When the rocking-shoe head is fitted to a stone polisher, its casing spins but its top flange must stand still, held by two fixed lugs that come down from above, 112 mm to either side of the axis. From the flange's upper face, each lug's lower end is at 28 mm; the lug is 70 mm wide along the pull and 25 thick, with lower corners rounded by 8, and the flange, 286 mm across, has M8 threads 60 mm to either side of the lug's middle. If the head's gears jam, 540 N m ends on the two catches, 2.4 kN each; there is water and grit, the lugs must drop in without tools, and 120 catches are needed a year.

The lug has to drop in freely yet be held both ways, so the piece is a fork, open at the top. Its gap is 71 mm, 0.5 mm of play on each side. Its floor is 25 mm up, 3 mm under the lug, so the quill never presses there. The prongs rise to 51 mm and overlap the lug by 23.

It is cut by laser from 25 mm S235 plate, as thick as the lug, so the profile needs no milling. With both lugs bearing, a jam bends a prong with at most 2,400 x 26 = 62 N m. On 25 x 13.5 mm that is 82 MPa. Because of the play, one lug may touch first and take it all: 4.8 kN, 125 N m and 164 MPa, still below the 225 MPa at which S235 this thick yields.

The foot is 140 mm long and 12 thick and stays inside the flange's rim. Two 9 mm holes take the M8 screws, whose heads clear the 3 mm corner radius by 1.5 mm. Tumbling takes off the sharp edges before painting.

The part in FreeCAD (millimetres):

```python
"""Reaction fork. y is up from the flange's upper face, and z runs through the plate's thickness."""

import FreeCAD as App
import Part
from FreeCAD import Vector

Y = Vector(0, 1, 0)
BOTH = (-1, 1)
CLEAR = {3: 3.4, 4: 4.5, 5: 5.5, 6: 6.6, 8: 9, 10: 11, 12: 13.5, 16: 17.5, 20: 22}
LUG = (25, 70, 58)
FORK_FOOT, FORK_W, FORK_HS, FORK_PLAY, FORK_SCREW_Y = (140, 12), 98, (25, 51), 1, 60  # a fork takes each of the two fixed lugs


def mirrored(half):
    """An outline from its right half."""
    return [*half, *[(-x, y) for x, y in reversed(half)]]


def pins(d, points, along, depth):
    return [Part.makeCylinder(d / 2, depth, p, along) for p in points]


def make_reaction_fork():
    (foot_w, foot_h), (floor, top), gap, t = FORK_FOOT, FORK_HS, LUG[1] + FORK_PLAY, LUG[0]
    outline = mirrored([(foot_w / 2, 0), (foot_w / 2, foot_h), (FORK_W / 2, foot_h), (FORK_W / 2, top), (gap / 2, top), (gap / 2, floor)])
    points = [Vector(x, y, 0) for x, y in outline]
    fork = Part.Face(Part.makePolygon([*points, points[0]])).extrude(Vector(0, 0, t))
    corners = [e for e in fork.Edges if abs(e.CenterOfMass.z - t / 2) < 0.01 and e.CenterOfMass.y > foot_h - 1]
    fork = fork.makeFillet(3, corners)
    return fork.cut(pins(CLEAR[8], [Vector(s * FORK_SCREW_Y, 0, t / 2) for s in BOTH], Y, foot_h))


result = make_reaction_fork()
Part.show(result)
```
